A robot's iron base has a cable box whose front opening must be closed by a removable cover that also carries two round sockets. Measured from the floor and the centre line, the opening is 132 mm wide and runs from 34 to 108 mm high, M5 threads sit 80 mm to each side at heights of 20 and 120 mm, and the flat face round them is 188 mm wide and 132 mm high. The sockets sit on the centre line at 52 and 92 mm, each with an M20 thread 10 mm long and a lock nut 4 mm thick and 24 mm across flats; the cover sees plant dust and the pull of a plug, and 400 are needed a year.

The cover only has to shut an opening and stay stiff while someone pulls a plug, so a flat plate is enough. I cut it by laser from 3 mm steel DC01 and paint it.

The plate is 184 x 123 mm with 5 mm corners. It laps the opening by 26 mm at the sides and below and by 23 mm above, which leaves room for the four 5.5 mm screw holes outside the opening.

Two 20.5 mm holes take the sockets. Of their 10 mm thread, the plate uses 3 and the nut 4, so 3 mm stands free. The nuts are 27.7 mm over their corners and clear the edges of the opening by 2 mm or more. No bend or thread is needed.

The part in CadQuery (millimetres):

```python
"""Front cover."""

import cadquery as cq

BASE_FRONT = -224
COVER_T = 3
FRONT_BOLTS = [(-80, 20), (-80, 120), (80, 20), (80, 120)]      # M5 front cover screws
FRONT_SOCKETS = [(0, 52), (0, 92)]

result = (
    cq.Workplane("YZ", origin=(BASE_FRONT - COVER_T, 0, 0))
    .center(0, (8 + 131) / 2)
    .rect(2 * 92, 131 - 8)
    .extrude(COVER_T)
    .edges("|X")
    .fillet(5)
    .faces(">X")
    .workplane(origin=(0, 0, 0))
    .pushPoints(FRONT_BOLTS)
    .hole(5.5)
    .pushPoints(FRONT_SOCKETS)
    .hole(20.5)
)
```
